Each stroke of a foam pump drives 8.4 mL of air down into a hollow stem, and this piston does it. Zero is the stem's upper end, 19 mm across outside and 16.9 in its mouth; 60 N may come through it. Inside the stem, a 45° bead narrows the bore to 16 mm, with its catch 10.1 below zero. A soap piston's disc lies with its top at −12.4 and must be kept from rising; its 4.7 mm rod passes up the middle. A fixed guide, 21.6 mm across, surrounds the stem from −4 to 0, standing on a floor at −4, and is the lower stop. The cylinder is 29 mm across at 0.6 and 28.7 at 14.6; its roof at 15.2 must stop the piston after 14 mm. Soap and air, 5 to 40 °C, 100,000 a year.

The guide stands where a flat piston would be, so I shape this one like a hat: a crown over the guide's end and a skirt round it with 0.3 mm to spare. The crown is 1.2 mm thick, which leaves exactly 14 mm to the roof, and its underside rests on the guide. The stem pushes directly under it, at 1.9 MPa for 60 N, allowing for the stem's rounded edges.

From the brim a lip flares up to 29.36 mm. It is squeezed 1.2% at rest and 2.2% at the top of the drafted bore. LDPE is soft enough for that. The lip is 0.8 mm thick and bevelled to 0.3 at its edge, and neither gate nor seam crosses it.

A hollow spigot carries the air down. Its 17 mm plug seals in the mouth with 0.1 mm of press, a groove snaps over the bead, and its end stops 0.3 mm above the disc. Two slides form the groove only.

The model, in CadQuery:

```python
"""Air piston. A hat over the stem's guide. Its crown is the stop at both ends of the stroke, and its lip's root a guide land;
air leaves and returns by its spigot."""

import cadquery as cq

WALL = 1.2
THIN_WALL = 1
STOUT_WALL = 1.5
ROOT_R = 0.3
RUN = 0.1
PRESS = 0.05
GRIP_L, GRIP_TAPER, LEAD_IN, BEAD, BEAD_L = 2.8, 0.03, 0.4, 0.3, 2
END_PLAY = 0.3  # where the lengths of several pieces add up
AIR_R = 14.5
NOZZLE_L = 17.5
FLANGE_T = 3
STEM_R = 9.5
MOUTH_R = 8.45
CATCH_R = 8.3
SEAT_R = 7.9
SPRING_L = 27
SPRING_Z = NOZZLE_L + FLANGE_T
RETAINER_Z = 40.5
GUIDE_L = 12.5
PISTON_Z = RETAINER_Z + GUIDE_L
LIP_T, LIP_EDGE, LIP_BEVEL = 0.8, 0.3, 1.5  # the thinnest wall that fills, bevelled to soften it
AIR_SQUEEZE = 0.18
AIR_LIP_H = 0.6
AIR_ROOT_R = 14.1
BELL_H = 7.2
DISC_T = 1.5
MESH_Z = 15
MESH_T = 0.2
SLEEVE_L = 13
DECK_H = 2.7
GROOVE_H = 0.8
INSERT_Z = MESH_Z + SLEEVE_L + 2 * MESH_T
BELL_Z = INSERT_Z + DECK_H + GROOVE_H
SPIGOT_L = PISTON_Z - BELL_Z - BELL_H - DISC_T - END_PLAY
CATCH_H = 2 - SPIGOT_L


def profile(corners):
    """A closed sketch through corners (u, v); a third number rounds that corner."""
    points = [corner[:2] for corner in corners]
    sketch = cq.Sketch().polygon(points + points[:1])
    for u, v, *radius in corners:
        if radius:
            sketch = sketch.vertices(cq.selectors.NearestToPointSelector((u, v, 0))).fillet(*radius).reset()
    return sketch


def snap_bead(r, catch, depth):
    """A ring bead, or its groove, from the 45 degree catch up over the lead-in; a negative depth points inward."""
    return [(r, catch), (r + depth, catch + abs(depth)), (r + depth, catch + 2 * abs(depth)), (r, catch + BEAD_L)]


def lip(root_r, root, r, top):
    """A flared lip that seals with its edge, from its root outside to its root inside, on a floor of THIN_WALL."""
    flare, inside = (r - root_r) / (top - root), r - LIP_T
    return [(root_r, root, 0.6), (r, top), (r - LIP_EDGE, top), (inside - flare * LIP_BEVEL, top - LIP_BEVEL),
            (inside - flare * (top - root - THIN_WALL), root + THIN_WALL, ROOT_R)]


plug, bore, skirt = MOUTH_R + PRESS, CATCH_R - WALL, STEM_R + RUN + WALL + END_PLAY
brim = SPRING_Z + SPRING_L + STOUT_WALL + END_PLAY - PISTON_Z
section = profile([
    (bore, WALL, 0.6), (bore - 0.2, -SPIGOT_L), (SEAT_R - 0.1, -SPIGOT_L), (CATCH_R, CATCH_H - LEAD_IN),  # spigot
    *snap_bead(CATCH_R, CATCH_H, -BEAD), (CATCH_R + 0.1, -GRIP_L - LEAD_IN), (plug - GRIP_TAPER, -GRIP_L), (plug, 0),
    (skirt - 0.05, 0, ROOT_R), (skirt, brim), *lip(AIR_ROOT_R, brim, AIR_R + AIR_SQUEEZE, AIR_LIP_H),
    (skirt + THIN_WALL, brim + THIN_WALL, ROOT_R), (skirt + THIN_WALL - 0.1, WALL, 1)])

result = cq.Workplane("XZ").placeSketch(section).revolve(360, (0, 0, 0), (0, 1, 0))
```
